- **Purpose:** carries the point that marks the arch of the brow on a hand-held divider. The artist must see at least 20 mm of brow directly beneath the arm, just behind the point.
- **Positions along the centreline:** first pivot pin at 0, second at 65 mm, end of the point at 105 mm.
- **Pins:** 4.484 to 4.496 mm in diameter, play below 0.03 mm. A 7 mm washer bears on the underside and a 5.7 mm flange, with a 0.1 mm root radius, on the top, pressed with up to 20 N.
- **Neighbour in the same layer:** a parallel bar on one side. With the tool closed, its edge stands 4 mm from this arm's centreline and must be stopped there. It presses with up to about 110 N, some 32 mm from the first pin.
- **Skin:** point radius at least 1 mm, no sharp edges.
- **Limits:** 5 g; alcohol wipes.
- **Quantity:** 3,000 a year.

The brow has to be seen through the arm, so a 3.5 mm wide window runs from 70.5 mm to about 98 mm. It starts 2 mm beyond the washer on the second pin. Its straight part leaves rails of 2.25 mm, together 4.5 mm of metal, more than the 3.5 mm beside each pin hole, so flatwise the window isn't the weakest section. Sideways it is, as each rail also bends by itself: 10 N at the point gives 5 × 13.5 / 0.675 mm³ = 100 MPa at the rails' ends, plus 20 MPa of pull along them, against 10 × 40 / 7 mm³ = 57 MPa at the second pin hole. Hard-rolled 301 yields at several times that. Its far end narrows to a point that leads the eye to the tip, where a sighting line continues it.

The arm is 8 mm wide, which stops the neighbouring bar at the required 4 mm. The 110 N push between the pins gives 110 × 32 × 33/65 / 8.5 mm³ = 210 MPa.

Hard-rolled 301 stainless at 0.8 mm weighs 4.5 g; 1.0 mm would be too heavy. A laser cuts the window before the outline, while the sheet still holds the arm. The holes are reamed to 4.5 H7 and countersunk to 4.7 mm over the flange roots. Edges are polished to R 0.15; the tip radius is 1.5 mm.

The part in CadQuery (millimetres):

```python
"""Window arm."""

from math import cos, radians, sin, tan
import cadquery as cq

ARM = 170  # the divider's longest arms, pin to tip
LINK = 65  # first pin to second
WINDOW_ARM = ARM - LINK
WIDTH = 8
THICK = 0.8
EDGE_R = 0.15  # polished round
TIP_R = 1.5
TIP_ANGLE = 12  # each flank
BLEND_R = 15
WINDOW_START, WINDOW_END = LINK + 5.5, WINDOW_ARM - 6
WINDOW_W = 3.5
WINDOW_ANGLE = 18
WINDOW_CORNER_R, WINDOW_POINT_R = 0.8, 0.4
MARK_W = 0.15
MARK_DEPTH = 0.05
SIGHT = 10  # sighting line at the tip
M3, M25 = 3, 2.5
PIVOT = {M3: 4.5, M25: 4}
PIVOT_MOUTH = {M3: 4.7, M25: 4.2}  # countersunk to clear the root of the flange
ARM_HOLES = {0: M3, LINK: M3}  # place of each hole, and thread of the screw through its pin


def arm_outline(length, width=WIDTH, angle=TIP_ANGLE):
    """A round root about the origin, and flanks that run from the width into a blunt tip."""
    slant = radians(angle)
    tip_x, tip_y = length - TIP_R * (1 - sin(slant)), TIP_R * cos(slant)
    shoulder = tip_x - (width / 2 - tip_y) / tan(slant)
    blend = BLEND_R * tan(slant / 2)  # shoulder to each end of its arc
    blend_x, blend_y = shoulder + blend * cos(slant), width / 2 - blend * sin(slant)
    return (
        cq.Workplane("XY")
        .moveTo(0, width / 2)
        .lineTo(shoulder - blend, width / 2)
        .tangentArcPoint((blend_x, blend_y), relative=False)
        .lineTo(tip_x, tip_y)
        .threePointArc((length, 0), (tip_x, -tip_y))
        .lineTo(blend_x, -blend_y)
        .tangentArcPoint((shoulder - blend, -width / 2), relative=False)
        .lineTo(0, -width / 2)
        .threePointArc((-width / 2, 0), (0, width / 2))
        .close()
    )


side = WINDOW_W / 2
shoulder = WINDOW_END - side / tan(radians(WINDOW_ANGLE))
window = (
    cq.Workplane("XY")
    .polyline([
        (WINDOW_START, -side),
        (shoulder, -side),
        (WINDOW_END, 0),
        (shoulder, side),
        (WINDOW_START, side),
    ])
    .close()
    .extrude(THICK)
    .edges("|Z").filter(lambda e: abs(e.Center().x - shoulder) < 0.01).fillet(BLEND_R)
    .edges("|Z and <X").fillet(WINDOW_CORNER_R)
    .edges("|Z and >X").fillet(WINDOW_POINT_R)
)

bar = (
    arm_outline(WINDOW_ARM)
    .extrude(THICK)
    .cut(window)
    .faces("|Z").edges().fillet(EDGE_R)
)
for x, thread in ARM_HOLES.items():
    bar = (
        bar.faces(">Z").workplane(origin=(0, 0, 0))
        .pushPoints([(x, 0)])
        .cskHole(PIVOT[thread], PIVOT_MOUTH[thread], 90)
    )

mark = (
    cq.Workplane("XY", origin=(WINDOW_ARM - SIGHT / 2, 0, THICK))
    .rect(SIGHT, MARK_W)
    .extrude(-MARK_DEPTH)
)

result = bar.cut(mark)
```
